A service hatch in a robot's roof surrounds the foot of its camera pedestal, and this cover must come off with the pedestal in place. From the pedestal's axis (x sideways, y rearward), the foot's sole is 176 mm square; above it, the foot widens to 194 mm square, with its corners cut off by 22 mm, and leaves 2.5 mm over the roof. The hatch reaches x ±263 and y -33 to 146, with its inner edges at x ±108 and y 102. Threads for M4 are at (±121, -63), (±200, 31), (±280, 125), (±283, 164), (±141.5, 164) and (0, 164). The roof ends at (±103, -96), (±309, 147) and (±309, 173). An accessory needs four M3 studs on a 48 mm square about (224, 130). It must shed rain; 30 a year.

A closed ring round the pedestal could never come off, and two halves would leave a seam over the electronics. So the plate is a fork. A slot 182 mm wide runs out through its front edge, and the plate slides out rearward.

The slot clears the sole by 3 mm on each side and still lies 6 mm under the wider foot, except at its two rear corners and along the last 15 mm of each prong, where the foot's corners are cut off and the joint relies on sealant. At 2 mm thick the plate has 0.5 mm of height left under the foot for it. It overlaps the hatch by 17 mm at the slot's sides and 11 mm behind it.

The outline follows the roof's edges, which leaves the prongs 12 mm wide at their tips. Eleven M4 screws near the edges hold it down, and four 3 mm holes take the accessory's studs.

Everything is flat, so 5052-H32 sheet is laser cut in one pass, with no tool to pay for at 30 a year.

CAD program (build123d, mm):

```python
"""Top plate. The hatch's cover. It forks round the pedestal's sole, and slides out to the rear with the head in place.
The pedestal's axis stands at y = PAN_Y, 168 mm ahead of the origin, and z = 0 is the plate's underside."""

from build123d import *

CLEARANCE = {3: 3.4, 4: 4.5, 5: 5.5, 6: 6.6, 8: 9}
SKIN = 2
SHOULDER_X = 309
TOP_Z = 430
PROW_X = 103
PROW_Y = -264
SHOULDER_Y = -21
BULKHEAD_Y = 5
MOUNT_AT, MOUNT_PITCH, MOUNT_STUD = (224, -38), 48, (3, 10)  # four studs on the top plate take an accessory's foot
PROW, SHOULDER = Vector(PROW_X, PROW_Y, TOP_Z), Vector(SHOULDER_X, SHOULDER_Y, TOP_Z)
PAN_Y = -168
SOLE_W = 176
SOLE_PLAY = 3
X, Y, Z = Vector(1, 0, 0), Vector(0, 1, 0), Vector(0, 0, 1)
HANGING = (Align.CENTER, Align.CENTER, Align.MAX)


def at(x=0.0, y=0.0, z=0.0, up=Z, right=None):
    """A place whose own z points along up."""
    return Location(Plane((x, y, z), x_dir=right or (Y if abs(Vector(up).X) > 0.9 else X - up * X.dot(up)), z_dir=up))


def corners(x, y):
    return [(x, y), (-x, y), (-x, -y), (x, -y)]


def both_sides(*half):
    """An outline from its left half."""
    return [*half, *((-point[0], *point[1:]) for point in map(tuple, reversed(half)))]


def drill(d, depth, spots):
    with Locations(*spots):
        Cylinder(d / 2, depth, align=HANGING, mode=Mode.SUBTRACT)


EDGE_WAY = (SHOULDER - PROW).normalized()
PLATE_SCREWS = [*both_sides(*(tuple(PROW + EDGE_WAY * run + Z.cross(EDGE_WAY) * 8)[:2] for run in (37, 160, 283)), (283, -4), (141.5, -4)), (0, -4)]
MOUNT_STUDS = [(MOUNT_AT[0] + x, MOUNT_AT[1] + y) for x, y in corners(MOUNT_PITCH / 2, MOUNT_PITCH / 2)]

with BuildPart() as part:
    with BuildSketch():
        Polygon(*both_sides((PROW_X, PROW_Y), (SHOULDER_X, SHOULDER_Y), (SHOULDER_X, BULKHEAD_Y)), align=None)
        with Locations((0, PAN_Y + SOLE_W / 2 + SOLE_PLAY)):
            RectangleRounded(SOLE_W + 2 * SOLE_PLAY, 2 * SOLE_W, 8, align=(Align.CENTER, Align.MAX), mode=Mode.SUBTRACT)
    extrude(amount=SKIN)
    drill(CLEARANCE[4], SKIN, [at(x, y, SKIN) for x, y in PLATE_SCREWS])
    drill(MOUNT_STUD[0], SKIN, [at(x, y, SKIN) for x, y in MOUNT_STUDS])

result = part.part
```
